An optical encoder reads a glass disc between a lamp and a sensor. One part must hold both in line, on a motor that makes 6,000 a year. Datum: the flat base it stands on; heights go rearward.

- Motor hub: 54.93 mm across, projecting to 6.5 with a 0.5 mm chamfer. The carrier centres on it without play.
- Code disc: 56 mm across, spinning at heights 19.6 to 20.6; track radius 25.5.
- Lamp: can 4.7 mm across, flange 5.4 × 0.8 mm, 6.2 mm long, pointing rearward at (0, -25.5). Its lens must end 1 to 1.5 mm before the disc. Its leads leave outward.
- Circuit board: front face at 22, 77 mm across, carrying the sensor. It needs exact placing sideways.
- Two M3 screws at (±34.5, 0) pass through board and carrier into the base.
- Heat to about 100 °C; no stray light.

Lamp and sensor stay in line best if one moulding locates both. Glass-filled PBT is stiff and stands the heat, and in black it also stops stray light.

The body is a ring with a 58.5 mm bore, at least 1.25 mm clear of the disc, and 2.2 mm walls. It is 22 mm high, so the board lies directly on its rim. Two pegs of 1.6 mm place the board sideways; the screws only clamp, through full-height bosses.

A shelf at 13 mm holds the lamp. With its flange against the underside, the lens ends at 18.4, 1.2 mm before the disc. A window below the shelf lets the leads out.

The mould parts at the shelf's plane, with draft both ways. Four thin ribs inside the lower half lean in by 0.6 degrees. At the end of the hub's chamfer each overlaps the hub by 0.1 mm, which centres the carrier without play and without a machined bore. If the ribs just met the hub there, a moulding 0.1 mm too wide across them would be loose by 0.05 mm each way; with the overlap, it still grips by 0.05 mm at each rib. The hub's chamfer spreads the ring slightly as it goes on.

The model, in CadQuery:

```python
"""Encoder carrier. Parted at the lamp's shelf, with draft both ways from there."""

from math import radians, tan
import cadquery as cq

DRAFT = 1
CHAMFER = 0.5
M3 = 3
CLEAR = {M3: 3.4}
SPIGOT_PLAY = 0.07
FLANGE_T = 12
FRAME_AT = FLANGE_T
FRAME_L = 98
BRACKET_AT = FRAME_AT + FRAME_L
BRACKET_L = 42
HUB_D = 55
HUB_END = 56
BASE_AT = BRACKET_AT + BRACKET_L
BASE_T = 5.2
PAD_H = 2.3
CARRIER_AT, CARRIER_L, CARRIER_BORE, CARRIER_WALL, CARRIER_SHELF, SHELF_T, BOARD_SCREW_R = BASE_AT + BASE_T + PAD_H, 22, 58.5, 2.2, 13, 2, 34.5
PEG_D = 1.6
PEG_H = 1.4
PEG_ANGLE = 30
RIB_DRAFT = 0.6
RIB_GRIP = 0.1  # each rib's overlap with the hub, at the end of the hub's chamfer
TRACK_R = 25.5
LAMP_D = 4.7


def lean(depth, draft=DRAFT):
    return depth * tan(radians(draft))


def level(z, centre=(0, 0)):
    return cq.Workplane("XY", origin=(*centre, z))


def turning(points):
    """A round piece, from half its section through (diameter, z)."""
    return cq.Workplane("XZ").polyline([(d / 2, z) for d, z in points]).close().revolve(360, (0, 0, 0), (0, 1, 0))


def rounded(length, width, radius):
    return cq.Sketch().rect(length, width).vertices().fillet(radius)


BOARD_SCREWS = [(BOARD_SCREW_R, 0), (-BOARD_SCREW_R, 0)]


def carrier_pin():
    return turning([(0, 0), (CLEAR[M3] + 0.4, 0), (CLEAR[M3], CARRIER_SHELF), (CLEAR[M3] + 0.3, CARRIER_L), (0, CARRIER_L)])


outside, waist = CARRIER_BORE + 2 * CARRIER_WALL, CARRIER_SHELF
carrier = turning([(CARRIER_BORE + 0.5, 0), (outside - 0.5, 0), (outside, waist), (outside - 0.4, CARRIER_L), (CARRIER_BORE + 0.4, CARRIER_L), (CARRIER_BORE, waist)])

root, tip = CARRIER_BORE / 2 + 0.8, BOARD_SCREW_R + 4
for length in (CARRIER_L - waist, -waist):
    bosses = level(waist).polarArray((root + tip) / 2, 0, 360, 2).slot2D(tip - root, 8).extrude(length, taper=DRAFT)
    carrier = carrier.union(bosses)

# Four ribs grip the motor's hub without play, and two pegs place the board with its sensor
rib = (HUB_D - SPIGOT_PLAY) / 2 - RIB_GRIP - lean(CARRIER_AT + waist - BRACKET_AT - HUB_END + CHAMFER, RIB_DRAFT)
rib_tip = CARRIER_BORE / 2 + 1.6
ribs = level(waist).polarArray((rib + rib_tip) / 2, 45, 360, 4).slot2D(rib_tip - rib, 2).extrude(-waist, taper=RIB_DRAFT)
pegs = level(CARRIER_L).polarArray((CARRIER_BORE + CARRIER_WALL) / 2, PEG_ANGLE, 360, 2).circle(PEG_D / 2).extrude(PEG_H, taper=DRAFT)
shelf = level(waist, (0, -TRACK_R - 0.4)).placeSketch(rounded(9, 9.6, 1.5)).extrude(SHELF_T, taper=2)
carrier = carrier.union(ribs).union(pegs).union(shelf)

lamp = level(waist, (0, -TRACK_R)).circle((LAMP_D + 0.05) / 2).extrude(SHELF_T)
notch = level(0, (0, -CARRIER_BORE / 2)).placeSketch(rounded(7, 8, 1)).extrude(waist - 2, taper=2)
carrier = carrier.cut(lamp).cut(notch)
for x, y in BOARD_SCREWS:
    carrier = carrier.cut(carrier_pin().translate((x, y, 0)))

result = carrier
```
